Needed: 10,000 right-hand jaws a year for a parallel gripper on a classroom robot. Datum: the crank pin axis, x outward, y forward. The jaw lies level with a 3.2 mm base plate.

- Crank above: 5 mm bore at (0, 0), eye 8.5 mm across, 3.5 mm thick, underside 0.7 ± 0.6 mm above the plate level.
- Links above and below at (22.6, 0): 5 mm bores, 3.5 mm thick, 0.7 mm clear of the plate levels. All three are kept on by M3 screws.
- Crank and link have about 0.06 mm play at each end.
- Shut, the jaw meets its partner at x = -5.2. It must hold boxes, and 8 mm rods standing parallel to the pins.
- At full opening it stops on the base's edge, at y = -4.7.
- Nothing beyond y = 54.
- Worst load: 68 N sideways at the fingertip, 264 N at the crank pin.
- Keep it light; the arm is weak.

The jaw is a flat frame with its pivots cast on, in die-cast zinc, so only the two M3 threads are machined. A window takes out about 4 g and leaves side rails of about 4.8 mm.

Both link pivots have 0.7 mm seats and 0.2 mm of end play. The crank's pin has a seat of only 0.1 mm and ends 4.8 mm above the plate, so the crank can ride 0.6 mm high or low.

For boxes, a pad wall 21 mm long adds 3 mm to the height of the gripping face. It starts at y = 6.1, clear of the crank's eye. The face is toed in 0.3°, roughly what the play gives back under load: 0.12 / 22.6 rad.

The rod notch is 3.7 mm deep, less than half of 8 mm, so the rod is squeezed before the tips meet. The section behind it is 5.5 mm wide, and 68 N at the tip gives about 24 MPa there.

The part in build123d (millimetres):

```python
"""Right jaw."""

from math import radians, tan
from build123d import *

DRAFT = 1.0  # degrees
PLATE = 3.2  # base and jaws
PLATE_EDGE = 0.5
PARTING = 2.6  # above the underside of base and jaws, so that they stay in the ejector half
LEAD_IN = 0.3  # chamfer of bores and pivots
PIN_SPACING = 22.6  # crank to link, on the base and on each jaw
ARM = 3.5
BORE_D = 5.0  # reamed H7
PIVOT_PLAY = 0.06  # bores and pivots are masked from paint
PIVOT_D = BORE_D - PIVOT_PLAY
SEAT_D = 7.4
SEAT_FOOT_D = 8.0
SEAT = 0.7  # keeps the arms off the plates
END_PLAY = 0.2  # the screw tightens on the pivot; 0.14 is left after paint
PIVOT = SEAT + ARM + END_PLAY
THREAD_D = 3.0  # M3
THREAD_MOUTH = 3.2
FLOAT = 0.6  # of the driving crank, up and down
FACE = 5.2  # pin to gripping face, at the tip
TOE_IN = 0.3  # degrees: the tips meet first, and the faces lie parallel once the grip has taken up the play
HEEL = 4.7  # pin line to rear edge
FLANK = PIN_SPACING + 4.6
FLANK_END = 3.8
KNEE = (7.4, 26.9)
TIP = (0.6, 42.2)
JAW_CORNER = 2.0
KNEE_R = 5.0
NOTCH_D = 8.0
NOTCH_DEPTH = 3.7  # less than half, so that an 8 mm rod is squeezed before the tips meet
NOTCH_Y = 34.6
NOTCH_LIP = 0.8
WINDOW = [(-0.2, 5.6), (19.4, 5.6), (4.1, 23.4), (-0.2, 23.4)]
WINDOW_CORNER = 1.9
PAD_FROM, PAD_TO = 6.1, 27.5
PAD = 3.0
PAD_ROOT, PAD_TOP = 2.2, 1.3
PAD_BLEND = 0.4
DRIVE_SEAT, DRIVE_PIVOT = SEAT - FLOAT, SEAT + ARM + FLOAT  # the long pin in the driving crank's eye
TOE = (-FACE, TIP[1] - JAW_CORNER)  # where the jaws meet
RIGHT_JAW_LOWER = [((PIN_SPACING, 0), SEAT, PIVOT)]
RIGHT_JAW_UPPER = [((0, 0), DRIVE_SEAT, DRIVE_PIVOT), *RIGHT_JAW_LOWER]


def pivot_threads(upper, lower):
    """One M3 hole right through each pivot and its twin: place, bottom, top."""
    below = {place: end for place, _, end in lower}
    return [(place, -below.get(place, 0), PLATE + end) for place, _, end in upper]


RIGHT_JAW_THREADS = pivot_threads(RIGHT_JAW_UPPER, RIGHT_JAW_LOWER)


def drafted(outline, height, angle=DRAFT):
    """The outline drawn up (or down) from its plane, all its walls leaning in."""
    level = outline.faces()[0].center().Z
    way = (0, 0, 1 if height > 0 else -1)
    with BuildPart(mode=Mode.PRIVATE) as slab:
        extrude(outline, amount=abs(height), dir=way)
        walls = slab.faces().filter_by(Plane.XY, reverse=True)
        draft(walls, Plane((0, 0, level), z_dir=way), angle)
    return slab.part


def rims(part, *ends):
    """The edges round the lowest (0) and the highest (-1) faces."""
    levels = part.faces().filter_by(Plane.XY).group_by(Axis.Z)
    return [edge for end in ends for edge in levels[end].edges()]


def corners(sketch, *points):
    """The sketch's corners at these points."""
    return [sketch.vertices().sort_by_distance((*point, sketch.faces()[0].center().Z))[0] for point in points]


def pivot(seat, end):
    """A cast pivot on its seat, standing on z = 0."""
    with BuildPart(mode=Mode.PRIVATE) as boss:
        with BuildSketch(Plane.XZ) as section:
            Polygon((0, 0), (SEAT_FOOT_D / 2, 0), (SEAT_D / 2, seat), (PIVOT_D / 2, seat), (PIVOT_D / 2, end), (0, end), align=None)
            fillet(corners(section, (PIVOT_D / 2, seat)), LEAD_IN)
            chamfer(corners(section, (PIVOT_D / 2, end)), LEAD_IN)
        revolve(axis=Axis.Z)
    return boss.part


def bore(d, bottom, top, mouth):
    """A through hole with a chamfer at both mouths."""
    step = (mouth - d) / 2
    with BuildPart(mode=Mode.PRIVATE) as hole:
        with BuildSketch(Plane.XZ):
            Polygon((0, bottom), (mouth / 2, bottom), (d / 2, bottom + step), (d / 2, top - step), (mouth / 2, top), (0, top), align=None)
        revolve(axis=Axis.Z)
    return hole.part


def with_pivots(plate, upper, lower, threads):
    """A plate with its pivots above and below, and its M3 threads, all through"""
    with BuildPart(mode=Mode.PRIVATE) as piece:
        add(plate)
        for pivots, level, turn in ((upper, PLATE, 0), (lower, 0, 180)):
            for place, seat, end in pivots:
                boss = pivot(seat, end)
                with Locations((*place, level)):
                    add(boss, rotation=(turn, 0, 0))
        for place, bottom, top in threads:
            thread = bore(THREAD_D, bottom, top, THREAD_MOUTH)
            with Locations(place):
                add(thread, mode=Mode.SUBTRACT)
    return piece.part


def jaw_frame():
    """A right-handed jaw without its pivots."""
    face_x = lambda y: -FACE + (TOE[1] - y) * tan(radians(TOE_IN))
    with BuildPart(mode=Mode.PRIVATE) as jaw:
        # Frame with its window and the notch for a rod
        with BuildSketch(Plane.XY.offset(PARTING), mode=Mode.PRIVATE) as plan:
            outline = [(face_x(-HEEL), -HEEL), (FLANK, -HEEL), (FLANK, FLANK_END), KNEE, TIP, (face_x(TIP[1]), TIP[1])]
            Polygon(*outline, align=None)
            fillet(corners(plan, KNEE), KNEE_R)
            fillet(corners(plan, *[point for point in outline if point != KNEE]), JAW_CORNER)
            with Locations((NOTCH_DEPTH - NOTCH_D / 2 - FACE, NOTCH_Y)):
                Circle(NOTCH_D / 2, mode=Mode.SUBTRACT)
            fillet(corners(plan, (-FACE, NOTCH_Y - NOTCH_D / 2), (-FACE, NOTCH_Y + NOTCH_D / 2)), NOTCH_LIP)
            Polygon(*WINDOW, align=None, mode=Mode.SUBTRACT)
            fillet(corners(plan, *WINDOW), WINDOW_CORNER)
        add(drafted(plan.sketch, PLATE - PARTING))
        add(drafted(plan.sketch, -PARTING))
        fillet(rims(jaw, 0, -1), PLATE_EDGE)

        # Pad wall, flush with the gripping face and blended into the frame behind
        with BuildPart(mode=Mode.PRIVATE) as pad:
            top, root = PLATE + PAD, (PAD_ROOT - FACE, PLATE)
            face = [(-FACE + (z - PARTING) * tan(radians(DRAFT)), z) for z in (top, PARTING)]
            with BuildSketch(Plane.XZ.offset(-PAD_FROM)) as section:
                Polygon(*face, (root[0] + PAD_BLEND, PARTING), (root[0] + PAD_BLEND, PLATE), root, (PAD_TOP - FACE, top), align=None)
                fillet(corners(section, root), PAD_BLEND)
            extrude(amount=PAD_FROM - PAD_TO)
            draft(pad.faces().filter_by(Plane.XZ), Plane.XY.offset(PLATE), 2 * DRAFT)
            front = pad.edges().filter_by(lambda e: e.center().Z > PLATE and e.center().X < face[0][0])
            fillet([*{*rims(pad, -1), *front}], PLATE_EDGE)
        add(pad.part.rotate(Axis((*TOE, 0), (0, 0, 1)), TOE_IN))
    return jaw.part


with BuildPart() as jaw:
    add(with_pivots(jaw_frame(), RIGHT_JAW_UPPER, RIGHT_JAW_LOWER, RIGHT_JAW_THREADS))

result = jaw.part
```
